This block takes hanging M3 x 8 screws (head 2.4 high) from a track one at a time. From the pick-up point, (right, back) and heights from the track's running edge: the vibrating track, 7.4 wide and 22 deep, ends 4 back. A fork slides 14 to the left. Its bar is 9.1 wide, from 6.4 ahead to 2.7 back, and its 3.1 wide keel reaches 12 down. A 22 mm crank below it turns at (35, -6) on a gear motor with M3 threads 17 apart. The screw drops at (-12, 0) into a 6.5 mm tube on an M10 x 1 fitting. A post 28 below has M4 threads at (-24, 20) and (11, 20). A cover closes the top with two more M4 screws. We build 300 a year, each passing some 10,000 screws a shift.

Heads and fork slide over this block all day, so it is C45 steel, milled and nickel plated, 86 x 48 x 30.8 mm.

A channel 9.4 wide guides the fork's bar, and a 3.4 slot below it takes the keel and the screw's shank. Bar and keel have 0.15 mm a side. The ledge between them lies 0.2 below the track, so a head steps down onto it. The top is 3 mm above the ledge, which leaves 0.6 over the head.

The track enters a notch 9 wide with 0.8 mm at each side, because it vibrates. At the outlet the slot opens into a chamfered 6.5 bore, with the M10 thread beneath.

On the right the block is cut down to the fork's floor, and a 26 mm well holds the crank. Its 4 mm floor carries the motor on countersunk screws, and a hole in front lets a key reach the crank's set screw. Two M4 holes run through to the post.

The model, in FreeCAD:

```python
"""Separator body. The pick-up point is at x = 0, y = 48, and the track's running edge at z = 160; x runs right, y back and z up."""

import math
import FreeCAD as App
import Part
from FreeCAD import Vector

PITCH = {2: 0.4, 3: 0.5, 4: 0.7, 5: 0.8, 6: 1.0, 8: 1.25, 10: 1.0}  # ISO 261; M10 is fine
CLEARANCE = {2: 2.4, 3: 3.4, 4: 4.5, 5: 5.5, 6: 6.6, 8: 9}  # ISO 273 medium
LEAD_IN = 0.4
BORE_D = 6.5
TRACK_TOP = 160
TRACK_GAP = 3.4
TRACK_FRONT = 52
SEPARATOR_LOW = 132
FORK_FLOOR = 148
SEPARATOR_TOP = 162.8
POCKET_Y = 48
CRANK_XY = (35, 42)
HEAD_LEDGE, LEDGE_BEVEL, LEDGE_SLOPE, GATE_HALF, GATE_LOW = TRACK_TOP - 0.2, 0.5, 30, 3.2, 150  # the screw hangs by its head from the track to the outlet
OUTLET_X, OUTLET_ROOM = -12, 8.5
FORK_Y = (41.6, 50.7)
SEPARATOR_X, SEPARATOR_Y, SEPARATOR_STEP, WELL_D, WELL_FLOOR, TRACK_WAY = (-32, 54), (26, 74), 17, 26, 136, (4.5, 135, 3.2)
UP = (0, 0, 1)
DOWN = (0, 0, -1)
FRONT = (0, -1, 0)


def grid(us, vs):
    return [(u, v) for u in us for v in vs]


def both(u):
    return (-u, u)


def spots(way, level, points):
    """Places on a face that looks along way, each with the direction into the part; points are its two other coordinates."""
    k = [abs(w) for w in way].index(1)
    into = Vector(*way) * -1
    return [(Vector(*p[:k], level, *p[k:]), into) for p in points]


def sunk(places, depth):
    return [(p + into * depth, into) for p, into in places]


def block(x0, x1, y0, y1, z0, z1):
    return Part.makeBox(x1 - x0, y1 - y0, z1 - z0, Vector(x0, y0, z0))


def holes(places, d, depth):
    return [Part.makeCylinder(d / 2, depth, p, into) for p, into in places]


def cones(places, r_face, r_deep, depth):
    return [Part.makeCone(r_face, r_deep, depth, p, into) for p, into in places]


def led_in(places, d, depth):
    return holes(places, d, depth) + cones(places, d / 2 + LEAD_IN, d / 2, LEAD_IN)


def drilled(places, d, depth):
    """Blind holes that end in the drill's point."""
    return holes(places, d, depth) + cones(sunk(places, depth), d / 2, 0, d / 2 / math.tan(math.radians(70)))


def tapped(places, d, depth):
    return drilled(places, round(d - PITCH[d], 1), depth + 2 * PITCH[d]) + holes(places, d, depth)


def cleared(places, d, depth):
    return holes(places, CLEARANCE[d], depth)


def countersunk(places, d, depth):
    """For ISO 10642 heads."""
    return cleared(places, d, depth) + cones(places, 1.12 * d, d / 2, 0.62 * d)


SEPARATOR_POST_XY, SEPARATOR_COVER_XY = grid((-24, 11), [68]), grid((-24, 11), [33])
FORK_WAY_Y, TRACK_WAY_END = (FORK_Y[0] - 0.15, FORK_Y[1] + 0.15), TRACK_FRONT - 0.4
KEEL_WAY_Y = [POCKET_Y + y for y in both(TRACK_GAP / 2)]
OUTLET_XY = [(OUTLET_X, POCKET_Y)]
FORK_MOTOR_XY = [(CRANK_XY[0] + a, CRANK_XY[1]) for a in both(8.5)]


def make_keel_way():
    far, near = KEEL_WAY_Y
    profile = [
        (near, HEAD_LEDGE),
        (near, FORK_FLOOR),
        (far, FORK_FLOOR),
        (far, HEAD_LEDGE - LEDGE_BEVEL),
        (far - LEDGE_BEVEL / math.tan(math.radians(LEDGE_SLOPE)), HEAD_LEDGE),
    ]
    points = [Vector(SEPARATOR_X[0], y, z) for y, z in profile]
    face = Part.Face(Part.makePolygon(points + points[:1]))
    return face.extrude(Vector(SEPARATOR_X[1] - SEPARATOR_X[0], 0, 0))


def make_track_way():
    half, low, radius = TRACK_WAY
    way = block(*both(half), TRACK_WAY_END, SEPARATOR_Y[1], low, SEPARATOR_TOP)
    corners = [e for e in way.Edges if abs(e.CenterOfMass.z - low) < 0.01 and abs(e.CenterOfMass.x) > half - 0.01]
    return way.makeFillet(radius, corners)


def make_separator_body():
    body = block(*SEPARATOR_X, *SEPARATOR_Y, SEPARATOR_LOW, SEPARATOR_TOP)
    cuts = [
        block(*SEPARATOR_X, *FORK_WAY_Y, HEAD_LEDGE, SEPARATOR_TOP),
        make_keel_way(),
        block(*both(TRACK_GAP / 2), POCKET_Y, TRACK_FRONT, GATE_LOW, SEPARATOR_TOP),
        block(*both(GATE_HALF), POCKET_Y, TRACK_FRONT, HEAD_LEDGE, SEPARATOR_TOP),
        block(SEPARATOR_STEP, SEPARATOR_X[1], *SEPARATOR_Y, FORK_FLOOR, SEPARATOR_TOP),
        make_track_way(),
    ]
    cuts += holes(spots(UP, FORK_FLOOR, [CRANK_XY]), WELL_D, FORK_FLOOR - WELL_FLOOR)
    cuts += holes(spots(DOWN, SEPARATOR_LOW, [CRANK_XY]), 7.2, 4)
    cuts += countersunk(spots(UP, WELL_FLOOR, FORK_MOTOR_XY), 3, 4)
    cuts += holes(spots(FRONT, SEPARATOR_Y[0], [(CRANK_XY[0], SEPARATOR_LOW + 10)]), 4.5, 6)  # for the crank's key
    cuts += holes(spots(UP, SEPARATOR_TOP, OUTLET_XY), OUTLET_ROOM, SEPARATOR_TOP - HEAD_LEDGE)
    cuts += led_in(spots(UP, HEAD_LEDGE, OUTLET_XY), BORE_D, HEAD_LEDGE - SEPARATOR_LOW)
    cuts += tapped(spots(DOWN, SEPARATOR_LOW, OUTLET_XY), 10, 8)
    cuts += cleared(spots(UP, SEPARATOR_TOP, SEPARATOR_POST_XY), 4, SEPARATOR_TOP - SEPARATOR_LOW)
    cuts += tapped(spots(UP, SEPARATOR_TOP, SEPARATOR_COVER_XY), 4, 9)
    for tool in cuts:
        body = body.cut(tool)
    return body.removeSplitter()


result = make_separator_body()
Part.show(result)
```
